Air for a robot's tool crosses the turning flange in a small rotary union. Its stem must not turn with the flange, and this stay holds it to a fixed 4 mm pin across the wrist. The pin's axis is the datum. The stem has a flat, 5 mm off the flange's axis, with M3 threads at 60.5 and 68.5 mm; the union's turning half begins at 73.5 mm. In between, the stay runs through a turning tube of 20 mm bore, beside two 2 mm hoses. The union comes off along the axis together with the tool, while the pin stays in place. We assume 0.1 N·m of drag from the union's seals. Coolant reaches the stay. One is fitted to each of 3,000 robots a year.

The union has to come away without anyone reaching into the wrist, so the stay ends in an open fork that simply slides off the pin. The fork's slot is 4.2 mm wide for the 4 mm pin and extends 6 mm past the pin's axis, with prongs 2.9 mm wide.

The rest is a flat strip, 10 mm wide and 1.5 mm thick. Lying on the stem's flat, its corners come 8.2 mm from the axis, 1.8 mm clear of the turning bore. It ends at 72.5 mm, 1 mm short of the union's turning half.

The drag pushes the pin with 0.1 / 0.00575 = 17 N. At the first screw hole, 60.5 mm away, that bends the strip edgewise with 17 × 60.5 / 24 = 43 MPa. Stainless 304 bears this and needs no coating, which the pin would wear through. Laser cutting makes the whole shape, and tumbling smooths the edges next to the hoses.

The model, in build123d:

```python
"""Torque stay. x = 0 is the tie pin."""

from collections import namedtuple
from build123d import *

FLANGE_AHEAD = 73


def box(u0, u1, v0, v1):
    return [(u0, v0), (u1, v0), (u1, v1), (u0, v1)]


Dowel = namedtuple("Dowel", "d long")
BRACKET_THICK = 1.5
TIE_PIN = Dowel(4, 40)
STAY_WIDE, STAY_HOLES = 10, (-4.5, -12.5)
CLEAR = {3: 3.4, 4: 4.5, 5: 5.5, 6: 6.6, 10: 11}


def rounded_outline(corners, radius):
    with BuildSketch() as outline:
        Polygon(*corners, align=None)
        fillet(outline.vertices(), radius)
    return outline.sketch


with BuildPart() as stay:
    with BuildSketch():
        add(rounded_outline(box(-6, FLANGE_AHEAD - 0.5, -STAY_WIDE / 2, STAY_WIDE / 2), 1))
        with Locations((-4, 0)):
            SlotCenterToCenter(12, TIE_PIN.d + 0.2, mode=Mode.SUBTRACT)
    extrude(amount=BRACKET_THICK)
    with Locations(*[(FLANGE_AHEAD + z, 0) for z in STAY_HOLES]):
        Hole(CLEAR[3] / 2)

result = stay.part
```
